Needed: 200,000 a year of the spring catch that locks a power supply into its server bay and lets go under a thumb.

Measure x back from the service face (minus is outside), y inwards from the case's outer side face, z from the underside, in mm.

- It fixes to the inside of the side wall (y 0.8) by two 3.4 holes at x 54 and 69, z 19.
- Wall slots for the catch: x 6.3–15.7, z 10.6–13.4 and 24.6–27.4.
- The bay's window has its front edge at x 6.5. Catch at least 1.5 beyond the wall, without rattle, and let the module push in unaided.
- It leaves through a panel notch, x 0–1.2, z 12.3–25.7, that ends at y 5.5 and stops the travel.
- A plastic thumb tab is moulded round its outer end: x −11 to −31.5, y 2.4–6.3. The thumb presses at x −23.
- Release with at most 20 N; hold 150 N of pull.

The leaf has to bend several millimetres and spring back, yet keep hard edges. Stainless 420, 0.8 mm thick, is pressed soft in a progressive die and then hardened.

Two flanges turned outwards form the barbs. They are drawn 2.5 mm beyond the wall, with ramps for entry and square faces at x = 7. A 0.3 mm pip bears on the wall and preloads the leaf, so it cannot rattle; the barbs then stand about 2.2 mm out.

The leaf tapers from 22 to 12 mm, which evens out the stress. With 17 mm mean width, about 6 N at the thumb brings the barbs flush. At the notch's end, 7.6 N × 77 mm / 1.98 mm³ gives about 300 MPa at the front rivet hole.

Outside the panel a 70° step moves the tongue to y = 4.2, the middle of the tab. A 4 mm hole keys the plastic.

CAD program (CadQuery, mm):

```python
"""Latch leaf. Here x runs outwards from the service face, so each x is the brief's with its sign changed; y and z are the brief's."""

import math
import cadquery as cq

HEIGHT = 39
T = 0.8  # sheet
CLEAR_D = 3.4
LATCH_Z, LEAF_W, LEAF_R = 19, 12, 1.2
LEAF_END, LEAF_ROOT, ROOT_W = -74, -51, 22
RIVET_X = (-69, -54)
PRELOAD, PIP_D, PIP_AT = 0.3, 3, (-4, T, LATCH_Z)  # a pip bears on the wall and keeps the leaf bent
BARB_X, BARB_H, BARB_TOP = (-15, -7), 2.5, 1.5  # the leaf is drawn free: riveted, the barbs stand out 2.25
STEP_X = 6.7
STEP_ANGLE = 70
TONGUE_Y = 4.2
TONGUE_END = 24
TAB_X = (11, 31.5)

leaf, edge = 1.5 * T, (LEAF_W + T) / 2 + LEAF_R
step = STEP_X + (TONGUE_Y - leaf) / math.tan(math.radians(STEP_ANGLE))
miter = T / 2 * math.tan(math.radians(STEP_ANGLE / 2))

# the stepped strip, from the leaf's end to the tongue's
near = [(STEP_X + miter, leaf - T / 2), (step + miter, TONGUE_Y - T / 2)]
far = [(STEP_X - miter, leaf + T / 2), (step - miter, TONGUE_Y + T / 2)]
latch = (
    cq.Workplane("XY", origin=(0, 0, LATCH_Z))
    .polyline([
        (LEAF_END, leaf - T / 2), *near, (TONGUE_END, TONGUE_Y - T / 2),
        (TONGUE_END, TONGUE_Y + T / 2), *far[::-1], (LEAF_END, leaf + T / 2),
    ])
    .close()
    .extrude(LEAF_W / 2, both=True)
)
bends = [(near[0], LEAF_R + T), (far[0], LEAF_R), (near[1], LEAF_R), (far[1], LEAF_R + T)]
for (x, y), radius in bends:
    latch = latch.edges(cq.selectors.NearestToPointSelector((x, y, LATCH_Z))).fillet(radius)

# the barbs, bent up from both edges
barb_l = BARB_X[1] - BARB_X[0]
barbs = (
    cq.Workplane("XY")
    .box(barb_l, BARB_H + 2 * T, 2 * edge + T, centered=(False, False, True))
    .edges("|X and >Y")
    .fillet(LEAF_R + T)
)
inside = (
    cq.Workplane("XY")
    .box(barb_l, BARB_H + T, 2 * edge - T, centered=(False, False, True))
    .edges("|X and >Y")
    .fillet(LEAF_R)
)
latch = latch.union(barbs.cut(inside).translate((BARB_X[0], -BARB_H, LATCH_Z)))

# tapered for even stress
half = [(LEAF_END, ROOT_W / 2), (LEAF_ROOT + 6, ROOT_W / 2), (BARB_X[0] - 3, LEAF_W / 2)]
root = (
    cq.Workplane("XZ", origin=(0, T, 0))
    .polyline([(x, LATCH_Z - z) for x, z in half] + [(x, LATCH_Z + z) for x, z in half[::-1]])
    .close()
    .extrude(-T)
    .edges("|Y and <X")
    .fillet(2)
)
latch = latch.union(root)

# lead-in ramps
ramps = (
    cq.Workplane("XY")
    .polyline([(BARB_X[0], 0), (BARB_X[0], -BARB_H), (BARB_X[1] - BARB_TOP, -BARB_H)])
    .close()
    .extrude(HEIGHT)
)
latch = latch.cut(ramps)

rivets = (
    cq.Workplane("XZ")
    .pushPoints([(x, LATCH_Z) for x in RIVET_X])
    .circle(CLEAR_D / 2)
    .extrude(-2 * T)
)
latch = latch.cut(rivets)

pip = cq.Workplane("XZ", origin=PIP_AT).circle(PIP_D / 2).extrude(PRELOAD)
dimple = (
    cq.Workplane("XZ", origin=(PIP_AT[0], PIP_AT[1] + T, PIP_AT[2]))
    .circle(PIP_D / 2 - 0.05)
    .extrude(PRELOAD)
)
latch = latch.union(pip).cut(dimple)

# keys the thumb tab
key = (
    cq.Workplane("XZ", origin=(TAB_X[0] + 4.5, TONGUE_Y, LATCH_Z))
    .circle(2)
    .extrude(T, both=True)
)
result = latch.cut(key)
```
